A welding table's angle stop swings about one hole and is locked at the angle wanted. This is its flat lower plate. The datum is the pivot axis.

- Table bores are 28 mm, with the four nearest in the same grid 100 mm from the pivot, at right angles to each other.
- Two lock bolts are used, one as pivot and one to lock. Each has a 27.95 mm shank and a 40 mm collar, and grips 29.1 to 31 mm, including the 15 mm table.
- An upright plate, 150 mm wide and 15 mm thick, is welded on top. Its working face stands 50 mm from the pivot, flush with this plate's straight edge.
- It must lock at any angle, and angles must be readable in 5° steps over 180°, against lines engraved through half of the table's bores.
- A clamp may press on it with 3500 N.
- Spatter, wire brushing.
- 200 a year.

Any angle must be lockable, so the second bolt runs in an arc slot of 100 mm radius, the distance to the nearest bores of the grid. The slot spans 180°. Those bores are 90° apart, so at every angle at least two of them lie under it.

The plate is a half disc of 125 mm radius, which leaves an 11 mm rim outside the 28 mm slot. Behind the pivot it runs back 50 mm to the straight edge under the upright. The pivot bolt's collar then clears the upright's inner face by 15 mm.

It is S355, 15 mm thick to suit the bolts' grip. Laser cutting gives the outline and engraves the scale: a line every 5°, longer every 15°, 0.3 mm deep so that brushing does not remove it. After welding and stress relief the underside and straight edge are milled square. The pivot hole and slot are laser cut undersize and then milled to 28 mm from below, as the 27.95 mm shanks leave only 0.05 mm of play, finer than a laser holds in 15 mm plate. The holes have a 1 mm chamfer above and 2 mm below. The finish is oil.

The model, in CadQuery:

```python
"""Protractor base."""

import cadquery as cq

BORE, PITCH, PLATE, SINK = 28, 100, 15, 1
BALL_SEAT = 2  # the chamfer below each bore and slot, the same as under the table, where the lock bolts' balls bear
STEP, MARGIN = PITCH / 2, PITCH / 4
SWING = PITCH + MARGIN  # rim round an arc slot
UPRIGHT_R = 10
TICK_STEP, TICK_W, TICK_DEPTH, TICK_SHORT, TICK_LONG = 5, 0.5, 0.3, 5, 9


def sink(plate):
    """Chamfers the pivot hole and the slot: SINK above, to lead the bolts in, and BALL_SEAT below."""
    for side, size in (">Z", SINK), ("<Z", BALL_SEAT):
        plate = plate.newObject(plate.faces(side).val().innerWires()).edges().chamfer(size)
    return plate


def ticks():
    """Angle and length of each line of the protractor's scale."""
    return [(a, TICK_SHORT if a % 15 else TICK_LONG) for a in range(0, 181, TICK_STEP)]


inner, outer = PITCH - BORE / 2, PITCH + BORE / 2  # radii of the arc slot's sides

plate = (
    cq.Workplane("XY")
    .moveTo(-SWING, 0)
    .lineTo(-SWING, -STEP)
    .lineTo(SWING, -STEP)
    .lineTo(SWING, 0)
    .threePointArc((0, SWING), (-SWING, 0))
    .close()
    .moveTo(0, 0)
    .circle(BORE / 2)
    .moveTo(outer, 0)
    .threePointArc((0, outer), (-outer, 0))
    .threePointArc((-PITCH, -BORE / 2), (-inner, 0))
    .threePointArc((0, inner), (inner, 0))
    .threePointArc((PITCH, -BORE / 2), (outer, 0))
    .close()
    .extrude(PLATE)
    .edges("|Z")
    .edges("<Y")
    .fillet(UPRIGHT_R)
)
plate = sink(plate)

for angle, length in ticks():
    tick = (
        cq.Workplane("XY", origin=(0, 0, PLATE))
        .transformed(rotate=(0, 0, angle))
        .center(SWING, 0)
        .rect(2 * length, TICK_W)
        .extrude(-TICK_DEPTH)
    )
    plate = plate.cut(tick)

result = plate
```
